Four of the crawler's six wheels are carried by this axle, 96 a year. It turns at 35 rpm with sewage outside its seal. All distances run outward from the crawler's centre plane.

- Two ball bearings, 12 × 24 × 6, at 18 to 24 and 34.5 to 40.5, both pressed on; their inner rings turn under the load.
- A double-lip rubber seal for a 12 mm shaft, 41.5 to 46.5.
- A chain sprocket with a 10 mm bore, from 47 to 65.7, seated on a 20° cone that starts at 47. It turns the axle by a 3 × 3 × 14 key centred at 58, and the wheel by dogs of its own. Its teeth reach back to 38, round the nose of the cartridge, which houses the bearings and the seal and ends at 46.5.
- A wheel bush with a 10 mm bore, 66 to 73, then a 1.6 washer.
- An M8 nut, 74.6 to 83.6, with a 2.5 split pin through its middle.

The worst case is 4 N m from the chain, with 92 N across the axle at 61. The dogs take that torque to the wheel; the key meets it only if a bearing seizes. The chain pulls across the axle at 39.5 with up to 354 N.

The seal decides the material: its lips and the grit need a hard, stainless track, so the axle is turned from 420, hardened there, and ground on the track and both journals.

A 14 mm collar between the bearings lets one be pressed on from each end. The journals are 12 k6, because a loose inner ring would creep under a turning load. The seal's track is 11.95, so the outer bearing slides over it without scratching it.

From the track the 20° cone runs down to the 9.97 wheel seat. It spreads the seal's lips as the seal goes on, and then centres the sprocket.

In work the key only turns the axle against the drag of its seal and bearings. If a bearing seized, the chain's 4 N m would press the key with 4 / 0.005 = 800 N, about 50 MPa on its flank, so a 1.8 deep seat is enough. A 6.2 relief ends the M8 thread cleanly, and a cross hole at 79.1 takes the split pin.

CAD program (CadQuery, mm):

```python
"""Stub axle."""

from math import radians, tan
import cadquery as cq

LEAD_IN = 0.5
WHEEL_W = 24
WHEEL_Y = 61
WHEEL_OUT = WHEEL_Y + WHEEL_W / 2
WASHER_T = 1.6
NUT_D = 14
NUT_L = 9
NUT_PIN_D = 2.5
NUT_Y = WHEEL_OUT + WASHER_T
AXLE_D = 10
BEARING_BORE = 12
COLLAR_D = 14
AXLE_THREAD = 8
JOURNAL_D = BEARING_BORE + 0.01
LAND_D = BEARING_BORE - 0.05  # the seal's track, which the outer bearing passes without touching
SLIP = 0.03
BEARING_W = 6
SPACER_W = 10.5
CARTRIDGE_OUT = 46.5
BEARING_IN = 18
BEARING_OUT = BEARING_IN + 2 * BEARING_W + SPACER_W
MAZE = 0.5  # greased gap between the cartridge's stepped nose and the sprocket that hoods it
SHOULDER_Y = CARTRIDGE_OUT + MAZE
RAMP_ANGLE = 20  # the cone that opens the seal's lips on to their track, and on which the sprocket seats
AXLE_IN, AXLE_SEAT_TO, AXLE_OUT, THREAD_RELIEF = 17, 71, NUT_Y + NUT_L, 2.5
KEY_W = 3
KEY_L = 14
KEY_Y = 58
KEY_SEAT = 1.8


def section(*outline):
    """Half section of a round piece, from (diameter, z) corners."""
    return cq.Workplane("XZ").polyline([(d / 2, z) for d, z in outline]).close()


def shaft_end(d, z, way):
    """Two corners of a chamfered end at z; way is the side on which the metal lies."""
    return [(d - 2 * LEAD_IN, z), (d, z + way * LEAD_IN)][::way]


def ramp(d):
    """The corner at this diameter on the cone between the seal's track and the wheel seat."""
    return d, SHOULDER_Y + (LAND_D - d) / 2 / tan(radians(RAMP_ANGLE))


RELIEF_D = 6.2
COLLAR_IN, COLLAR_OUT = BEARING_IN + BEARING_W, BEARING_OUT - BEARING_W
AXLE_COLLAR = [(JOURNAL_D, COLLAR_IN), (COLLAR_D, COLLAR_IN), (COLLAR_D, COLLAR_OUT)]
AXLE_JOURNAL = [(JOURNAL_D, COLLAR_OUT), (JOURNAL_D, BEARING_OUT), (LAND_D, BEARING_OUT), ramp(LAND_D)]
AXLE_RELIEF = [(RELIEF_D, AXLE_SEAT_TO), (RELIEF_D, AXLE_SEAT_TO + THREAD_RELIEF)]
AXLE_END = [(AXLE_THREAD, AXLE_SEAT_TO + THREAD_RELIEF), (AXLE_THREAD, AXLE_OUT - 1), (AXLE_THREAD - 2, AXLE_OUT)]
AXLE_OUTBOARD = [ramp(AXLE_D - SLIP), *shaft_end(AXLE_D - SLIP, AXLE_SEAT_TO, -1), *AXLE_RELIEF, *AXLE_END]
STUB_INBOARD = shaft_end(JOURNAL_D, AXLE_IN, 1)
NUT_PIN_Y = NUT_Y + NUT_L / 2

shaft = section(
    (0, AXLE_IN), *STUB_INBOARD, *AXLE_COLLAR, *AXLE_JOURNAL, *AXLE_OUTBOARD, (0, AXLE_OUT)
).revolve(360, (0, 0, 0), (0, 1, 0))

keyway = (
    cq.Workplane("YZ", origin=(AXLE_D / 2 - KEY_SEAT, 0, KEY_Y))
    .slot2D(KEY_L, KEY_W, 90)
    .extrude(KEY_W)
)
pin_hole = (
    cq.Workplane("YZ", origin=(0, 0, NUT_PIN_Y))
    .circle(NUT_PIN_D / 2)
    .extrude(NUT_D / 2, both=True)
)

result = shaft.cut(keyway).cut(pin_hole)
```
